This gear is the last in a walking toy's drive and also half of its overload clutch: it must slip at about 28 mN·m when a child holds a leg. It turns on a 4.7 to 4.8 mm bush. From its inner face, where a spring 6 mm across pushes with 4 N, the clutch disc begins at 3 mm; the disc has six 45° conical pockets, 2.05 mm wide and 0.63 mm deep, on a 3.9 mm radius. A ten-tooth pinion, module 0.5, 20°, profile shift +0.3, runs 10 mm away, and the stage must reduce 3:1 to 97 rpm. The case is greased and leaves a chamber of 16.8 mm. 100,000 are needed a year.

A 3:1 stage on a ten-tooth pinion means 30 teeth. A shift of −0.3 cancels the pinion's and keeps the centres at 10 mm. The tips then measure 15.7 mm across, clear of the chamber.

At slip the teeth carry 28/7.5 = 3.7 N over a 3 mm face, roughly 8 MPa at the root. Acetal takes that, and it slides well on the bush and over the clutch pockets.

Six conical dogs, 2 mm wide and 0.6 mm high, stand on the disc side. Their 45° flanks turn the spring's 4 N into 4 × 3.9 × 1.8 = 28 mN·m, where 1.8 allows for a friction coefficient near 0.28. They slip alike both ways.

The bore is 4.9 mm with chamfered ends. Teeth and dogs come from one mould half, so they stay in line.

The model, in FreeCAD:

```python
"""Output gear. Loose on the clutch disc's bush; its dogs drive the disc."""

import math
import FreeCAD as App
import Part
from FreeCAD import Vector


def sin(degrees):
    return math.sin(math.radians(degrees))


def cos(degrees):
    return math.cos(math.radians(degrees))


def tan(degrees):
    return math.tan(math.radians(degrees))


FIT = 0.1  # between mouldings that sit in each other
LEAD_IN = 0.3
MODULE, PRESSURE_ANGLE, BACKLASH, SHIFT = 0.5, 20, 0.08, 0.3
GEAR_TEETH = 30
FACE_W = 3
GEAR_ANGLE = 7.5
GEAR_TURN = GEAR_ANGLE - 180 / GEAR_TEETH
BUSH_D = 4.8
DOGS, DOG_R, DOG_D, DOG_H = 6, 3.9, 2, 0.6


def lead_in(d, z, way, size=LEAD_IN):
    """Chamfers the mouth of a hole at z; way is +1 where the hole runs up from it."""
    return Part.makeCone(d / 2 + size, d / 2 - size, 2 * size, Vector(0, 0, z), Vector(0, 0, way))


def teeth(count, bottom, top, shift=0):
    """An involute spur gear with one tooth on +X."""
    pitch = MODULE * count / 2
    base, root, tip = pitch * cos(PRESSURE_ANGLE), pitch - MODULE * (1.25 - shift), pitch + MODULE * min(1 + shift, 1.2)
    involute = lambda r: math.sqrt(r * r / base**2 - 1) - math.acos(base / r)
    half = lambda r: math.degrees((MODULE * (math.pi / 2 + 2 * shift * tan(PRESSURE_ANGLE)) - BACKLASH) / (2 * pitch) + involute(pitch) - involute(max(r, base)))
    at = lambda r, angle: Vector(r * cos(angle), r * sin(angle), bottom)
    flank = (root, (root + tip) / 2, tip)
    edges = []
    for k in range(count):
        middle, following = 360 * k / count, 360 * (k + 1) / count
        rising, falling = [Part.Arc(*[at(r, middle + way * half(r)) for r in flank]).toShape() for way in (-1, 1)]
        land = Part.LineSegment(at(tip, middle - half(tip)), at(tip, middle + half(tip))).toShape()
        gap = Part.LineSegment(at(root, middle + half(root)), at(root, following - half(root))).toShape()
        edges += [rising, land, falling, gap]
    return Part.Face(Part.Wire(edges)).extrude(Vector(0, 0, top - bottom))


def bore(d, bottom, top):
    hole = Part.makeCylinder(d / 2, top - bottom, Vector(0, 0, bottom))
    return [hole, lead_in(d, bottom, 1), lead_in(d, top, -1)]


def dogs(z, turn=0):
    angles = [turn + 360 * k / DOGS for k in range(DOGS)]
    return [Part.makeCone(DOG_D / 2, DOG_D / 2 - DOG_H, DOG_H, Vector(DOG_R * cos(a), DOG_R * sin(a), z)) for a in angles]


gear = teeth(GEAR_TEETH, 0, FACE_W, -SHIFT)
gear = gear.multiFuse(dogs(FACE_W, turn=-GEAR_TURN))
for tool in bore(BUSH_D + FIT, 0, FACE_W):
    gear = gear.cut(tool)

result = gear.removeSplitter()
Part.show(result)
```
